- Structural link between the shoulder and elbow of a small robot arm; power and data cores run through it.
- Datum: the shoulder-side collar's shoulder.
- Each end fits over a collar spigot 62.34 mm in diameter and 20 mm long, to be bonded. The two shoulders face each other 115.55 mm apart and are 67 mm across.
- Each collar has a 3 mm dowel hole, 10 mm from its shoulder. Both are on the same side, and they set the elbow axis parallel to the shoulder axis.
- Load: up to 54 N m, in bending or twist.
- The joint must keep out dust and splashes, and the arm carries this part's weight all day.
- Quantity: 60 a year.

Stiffness for little weight points to a thin round tube. Drawn 6061 tube, 66 mm outside with a 2 mm wall, sits just inside the 67 mm shoulders.

A drawn bore is not true enough for an even glue line. Both ends are therefore bored to 62.5 mm for 21 mm, which leaves 0.08 mm of adhesive all round the spigot, and a short taper leads back to the 62 mm bore. The wall there is 1.75 mm. There 54 N m gives about 54,000 / 5,520 = 10 MPa, and perhaps three times that beside the dowel hole, so handling dents matter more than strength.

The bond is lightly loaded too: in twist, 54,000 / (2π × 31.2² × 20) = 0.44 MPa. It also closes the joint against splashes.

The ends are faced to 115.55 mm, since this length sets the distance between the joints. One reamed 3 mm hole at each end, 10 mm in and on the same side, takes the dowel that clocks the collar while the adhesive cures.

The model, in build123d:

```python
"""Upper arm tube."""

import math
from dataclasses import dataclass
from build123d import *

PITCH = {2: 0.4, 2.5: 0.45, 3: 0.5, 4: 0.7, 5: 0.8, 6: 1, 8: 1, 12: 1.5, 14: 1.5, 16: 1.5, 20: 1.5}  # M8 and over are fine threads
SMALL_DOWEL_D, SMALL_DOWEL_L, SMALL_DOWEL_HOLE = 3, 6, 3.5
LEAD_IN = 0.5
UPPER_ARM = 243.55
UPPER_OFFSET = 120


@dataclass(frozen=True)
class Size:
    """One size of joint. z runs from the housing's mouth to its cap; the neck points along x."""

    name: str
    r: float  # barrel
    axis_z: float  # the neck's axis
    neck: float  # the neck's face
    crown: float  # the cap's seat, beyond the neck's axis
    slant: float  # of that seat, degrees
    cap: tuple  # height, height of the skirt, radius of the top
    cap_post: float
    screws: int  # in each ring of screws
    gear: int  # strain wave frame size
    gear_screw: float
    gear_r: float  # the output bearing's outer ring
    gear_seat: float
    spline_r: float  # the circular spline
    bolt_r: float  # its screws
    race_r: float  # the crossed rollers
    stator_r: float
    stack: float
    winding: float  # height of the end windings
    air_r: float  # the stator's bore
    rotor_r: float  # the rotor's bore
    clutch: tuple  # the brake clutch's wave washer: thickness, free height, newtons as fitted

    neck_r = property(lambda s: s.r - 1.5)
    socket_r = property(lambda s: s.r - 5)
    room_r = property(lambda s: s.r - 3.5)
    board_r = property(lambda s: s.r - 4)
    post_r = property(lambda s: s.r - 8)
    hub_r = property(lambda s: math.floor(s.gear_r - 3 - s.gear_screw))
    brim_z = property(lambda s: s.gear_seat - GREASE_WALL_T)
    stack_z = property(lambda s: s.gear_seat + 1 + s.winding)
    bearing_z = property(lambda s: s.stack_z + s.stack + s.winding + 2)
    wall_z = property(lambda s: s.bearing_z + 7)
    board_z = property(lambda s: s.wall_z + BOARD_POST)
    lead_r = property(lambda s: (s.stator_r + s.air_r) / 2)
    gear_grip = property(lambda s: round(2.4 * s.gear_screw))  # thread that the reducer's screws hold by
    pocket_r = property(lambda s: s.axis_z - s.gear_seat - 6)
    pocket_x = property(lambda s: s.stator_r + 3.5)


JOINT_GAP = 0.5
LARGE = Size("Large", r=44, axis_z=64, neck=UPPER_OFFSET - 64 - JOINT_GAP, crown=40, slant=7, cap=(13, 3, 35), cap_post=16, screws=8,
             gear=17, gear_screw=3, gear_r=40, gear_seat=32.5, spline_r=30, bolt_r=27, race_r=31,
             stator_r=30, stack=12, winding=4.5, air_r=21.5, rotor_r=16.5, clutch=(0.5, 2.1, 150))
MEDIUM = Size("Medium", r=37.5, axis_z=46, neck=48.5, crown=29, slant=14, cap=(25, 13, 26), cap_post=5, screws=8,
              gear=17, gear_screw=2.5, gear_r=35, gear_seat=23.5, spline_r=27, bolt_r=24.5, race_r=27.5,
              stator_r=25, stack=12, winding=4, air_r=17.5, rotor_r=13, clutch=(0.4, 2.2, 90))
GREASE_WALL_T = 1.5
BOARD_POST = 27
UPPER_TUBE_R, FORE_TUBE_R, LINK_WALL, BOND_L = 33, 27, 2, 20
BOND_WALL = 1.75
LINK_PIN_SIDE = {UPPER_TUBE_R: -1, FORE_TUBE_R: 1}  # a dowel clocks each collar in its tube
COLLARS = {"Large": (10, 18, UPPER_TUBE_R), "Medium": (3, 6, UPPER_TUBE_R), "Small": (3, 7, FORE_TUBE_R)}  # rim, height, tube
UPPER_SPAN = UPPER_ARM - LARGE.neck - MEDIUM.neck
UPPER_TUBE_L = UPPER_SPAN - COLLARS["Large"][1] - COLLARS["Medium"][1]
DOWN = (Align.CENTER, Align.CENTER, Align.MAX)
X, Y, Z = Vector(1, 0, 0), Vector(0, 1, 0), Vector(0, 0, 1)


def at(x=0, y=0, z=0, out=Z, along=None):
    """A place on a face, its z pointing out of the face."""
    return Plane((x, y, z), x_dir=along or (Y if abs(out.X) > 0.9 else X), z_dir=out).location


@dataclass
class Holes:
    """A pattern of like holes. thread: the depth tapped; head: a counterbore's diameter and depth; sink: a countersink's diameter; slot: length added along x."""

    places: list
    d: float
    depth: float
    thread: float = 0
    head: tuple = ()
    sink: float = 0
    reamed: bool = False
    blind: bool = False
    slot: float = 0


def small_dowel_holes(places, through=0):
    return Holes(places, SMALL_DOWEL_D, through or SMALL_DOWEL_HOLE, reamed=True, blind=not through)


def drill(patterns):
    for h in patterns.values():
        if h.slot:
            extrude(slots(h.places, h.slot, h.d), -h.depth, mode=Mode.SUBTRACT)
            continue
        with Locations(*h.places):
            if h.thread:
                Cylinder(h.d / 2, h.thread, align=DOWN, mode=Mode.SUBTRACT)
            if h.depth > h.thread:
                Cylinder((h.d - PITCH[h.d] if h.thread else h.d) / 2, h.depth, align=DOWN, mode=Mode.SUBTRACT)
            if h.head:
                Cylinder(h.head[0] / 2, h.head[1], align=DOWN, mode=Mode.SUBTRACT)
            if h.sink:
                Cone(1, h.sink / 2, h.sink / 2 - 1, align=DOWN, mode=Mode.SUBTRACT)


def outline(points, plane=Plane.XY):
    """A sketch through corners (u, v) or (u, v, radius)."""
    with BuildSketch(plane) as sketch:
        with BuildLine():
            Polyline(*[p[:2] for p in points], close=True)
        make_face()
        for p in points:
            if len(p) > 2:
                fillet(sketch.vertices().sort_by_distance((*p[:2], 0))[0], p[2])
    return sketch.sketch


def slots(places, run, width):
    with BuildSketch(*map(Plane, places)) as sketch:
        SlotCenterToCenter(run, width)
    return sketch.sketch


def half_section(points):
    return outline(points, Plane.XZ)


def link_pin(tube, z):
    side = LINK_PIN_SIDE[tube]
    return at(side * tube, 0, z, X * side)


def link_section(r, length):
    seat = r - BOND_WALL
    end = [(r, 0), (seat + LEAD_IN, 0), (seat, LEAD_IN), (seat, BOND_L + 1), (r - LINK_WALL, BOND_L + 2)]
    return end + [(u, length - z) for u, z in reversed(end)]


def link_holes(r, length):
    return {"pins": small_dowel_holes([link_pin(r, z) for z in (BOND_L / 2, length - BOND_L / 2)], SMALL_DOWEL_L)}


points = link_section(UPPER_TUBE_R, UPPER_TUBE_L)
holes = link_holes(UPPER_TUBE_R, UPPER_TUBE_L)

with BuildPart() as part:
    revolve(half_section(points), Axis.Z)
    drill(holes or {})

result = part.part
```
